Fine rotation in a mask aligner works on an arm that stands between a fine screw and a sprung plunger. Each of these needs a bracket, and one design should serve both sides.

Datum: the common axis of screw and plunger, at the arm's middle position. x runs along the axis.

- The mounting plate's face is 15 mm behind the axis. The plate is 8 mm thick, with M4 threads through it at x ±25, z ±11.
- The screw's nut and the plunger's tube both have an M12x1 thread 12 mm long, with its shoulder at x ±31.
- The swinging arm reaches x ±16.5.
- In use 5 to 10 N act along the axis. A user who winds hard against a stop can reach 200 N.
- Two a machine, 60 a year.

Both sides ask for the same thing: an M12x1 thread held 15 mm off a plate. A block that is symmetrical about its thread fits either side, so there is only one part to make.

It is 12 mm thick, as long as the threads it takes. Its inner face then lies at x 19, 2.5 mm clear of the arm. It is 34 mm high, which leaves 2.75 mm between the M12 thread and each screw hole. At the plate, 200 N bends it with 200 x 15 / (25 x 12² / 6) = 5 MPa, so aluminium 6061-T6 is plenty.

The block is 25 mm deep. Two M4 screws pass through it from the front, with their heads sunk 2 mm; screws 30 mm long then reach 7 mm into the 8 mm plate. I mill it, break the four edges that run from front to back by 1 mm and anodise it black.

CAD program (OpenSCAD, mm):

```openscad
// Theta lug. The origin lies on the thread's axis, midway through the lug's
// thickness: x = 0 here is x 25 or -25 in the brief. y points back to the plate.

$fn = 96;

CLEAR = 4.5;  // M4, ISO 273 medium
HEAD_BORE = 8;

DRUM_FLAT = 62;
THETA_R = 85;
LUG_THREAD = 12;
LUG_H = 34;
LUG_T = 12;
LUG_L = 25;
LUG_SINK = 2;
LUG_SCREW_Z = 11;
THETA_PLATE_T = 8;

LUG_CHAMFER = 1;
back = THETA_R - DRUM_FLAT - THETA_PLATE_T;
eps = 0.01;

// The lug's body, with the four edges that run from front to back chamfered.
module body() {
    translate([0, back, 0])
        rotate([90, 0, 0])
            linear_extrude(LUG_L)
                hull() {
                    square([LUG_T, LUG_H - 2 * LUG_CHAMFER], center = true);
                    square([LUG_T - 2 * LUG_CHAMFER, LUG_H], center = true);
                }
}

// A through hole with a head bore, from z = 0 upwards.
module counterbore(depth, head) {
    translate([0, 0, -eps]) {
        cylinder(d = CLEAR, h = depth + 2 * eps);
        cylinder(d = HEAD_BORE, h = head + eps);
    }
}

difference() {
    body();

    rotate([0, 90, 0])
        cylinder(d = LUG_THREAD, h = LUG_T + 2 * eps, center = true);

    for (z = [-LUG_SCREW_Z, LUG_SCREW_Z])
        translate([0, back - LUG_L, z])
            rotate([-90, 0, 0])
                counterbore(LUG_L, LUG_SINK);
}
```
